Two stops catch a 5.7 kg slide as it returns home at 0.4 m/s, and a toolmaker must be able to take them off to the rear by hand tools; one design should serve both sides, 1,000 a year. The datum is the stop's front plane on its own centre line, at the height of the base's underside. The base's top is at 32 mm. A cross groove, 9.5 mm wide with its floor at 27.5 mm, starts at the front plane; a slot 13 mm wide and 15 mm deep opens to the rear, with M6 threads in its front wall at heights of 10 and 21 mm. The slide meets two 7 mm buffers per stop, 5.5 and 12.5 mm inboard at heights of 39.5 and 35.5 mm. A driver blade passes 19.5 mm inboard, and at home the slide overhangs the stop from 63 mm up. The right-hand stop, as one looks rearwards, also carries a sensor bracket on its top rear edge, by an M5 screw at 45°, 10.35 mm outboard.

The landing is light, so two M6 screws can take it: they pull a 12 mm wide leg against the slot's front wall. A 9 mm thick tongue sits in the cross groove with 0.5 mm of play and catches the stop if the screws work loose. With those out, the stop lifts 5 mm, clears the groove and comes away rearwards. The sensor bracket must come off first, as an arm of the slide at home stands only 4.2 mm above the sensor.

The head is 36 mm wide, which leaves 1.5 mm to the driver blade, and 15 mm thick. It ends at a height of 49 mm, which leaves room under the slide's overhang for the 5 mm lift. Four buffer holes, 5.5 mm deep, lie symmetrically about the centre line; each side uses the inboard pair, so one part fits left and right. The top rear edge has a 4 mm chamfer with a slanting M5 thread for the bracket.

I mill it from C45 and blacken it. Round reliefs of 3.2 mm radius clear the corners beside the leg.

The part in OpenSCAD (millimetres):

```openscad
// Rear stop. Origin in the middle of the front face; heights are those of the base.

$fn = 96;

SIDES = [-1, 1];
CLEAR = [[5, 5.5], [6, 6.6], [8, 9], [10, 11], [12, 13.5]];
edge = 1;
base_l = 190;
base_h = 32;
base_chamfer = 2;
groove_z = 27.5;  // floor of the groove for the rear stops
body_w = 64;
rear_x = 175;
rear_y = 32;
rear_w = 36;
rear_top = 49;
rear_chamfer = 4;
rear_t = base_l - rear_x;
leg_t = 9;
leg_w = 12;
relief_r = 3.2;
rear_screw_z = [10, 21];
buffer_at = [[5.5, 39.5], [12.5, 35.5]];
buffer_d = 7;
buffer_hole = 5.5;
sensor_t = 4.7;
sensor_gap = 1;  // of 2 rated; set with a feeler gauge, in the play of the mount's screw
ledge_w = 5;
mount_wall = 5;
mount_w = ledge_w + mount_wall + sensor_t;
mount_y = -(body_w / 2 + sensor_gap + mount_w / 2);
mount_screw_y = -2;  // from the mount's middle
mount_thread = 8;

// where the bracket's screw enters: halfway up the slanted face, square to it
stop_thread = [
    rear_t - rear_chamfer / 2,
    mount_y + rear_y + mount_screw_y,
    rear_top - rear_chamfer / 2
];

tongue = groove_z + 0.3;
out = relief_r / sqrt(2);
eps = 0.01;

// extrudes a profile drawn in y and z along x, from x = 0 - below
module along_x(length, below = 0) {
    translate([-below, 0, 0])
        rotate([90, 0, 90])
            linear_extrude(length + below)
                children();
}

// outline from above, with the upright edges chamfered
module plan() {
    w = rear_w / 2;
    polygon([
        [0, -w + edge],
        [edge, -w],
        [rear_t - base_chamfer, -w],
        [rear_t, -w + base_chamfer],
        [rear_t, w - base_chamfer],
        [rear_t - base_chamfer, w],
        [edge, w],
        [0, w - edge]
    ]);
}

// outline from the front: head, leg and screw holes
module front() {
    difference() {
        union() {
            // head
            translate([-rear_w / 2 - eps, tongue])
                square([rear_w + 2 * eps, rear_top - tongue]);

            // leg, with reliefs in the corners under the head
            hull()
                for (z = [rear_screw_z[0], base_h])
                    translate([0, z])
                        circle(d = leg_w);
        }
        for (s = SIDES)
            translate([s * (leg_w / 2 + out), tongue - out])
                circle(r = relief_r);

        for (z = rear_screw_z)
            translate([0, z])
                circle(d = lookup(6, CLEAR));
    }
}

// space behind the leg, and the slanted face at the top
module rear_cut() {
    rotate([90, 0, 0])
        linear_extrude(2 * rear_w, center = true) {
            translate([leg_t, 0])
                square([rear_t - leg_t + eps, base_h]);
            polygon([
                [rear_t + eps, rear_top - rear_chamfer - eps],
                [rear_t + eps, rear_top + eps],
                [rear_t - rear_chamfer - eps, rear_top + eps]
            ]);
        }
}

// holes for the buffers and the sensor mount
module buffers() {
    along_x(buffer_hole, eps)
        for (p = buffer_at, s = SIDES)
            translate([s * p[0], p[1]])
                circle(d = buffer_d);
}

module thread() {
    translate(stop_thread)
        rotate([0, 45, 0])
            translate([0, 0, -mount_thread])
                cylinder(d = 5, h = mount_thread + eps);
}

difference() {
    intersection() {
        along_x(rear_t + eps, eps) front();
        linear_extrude(rear_top + eps) plan();
    }
    rear_cut();
    buffers();
    thread();
}
```
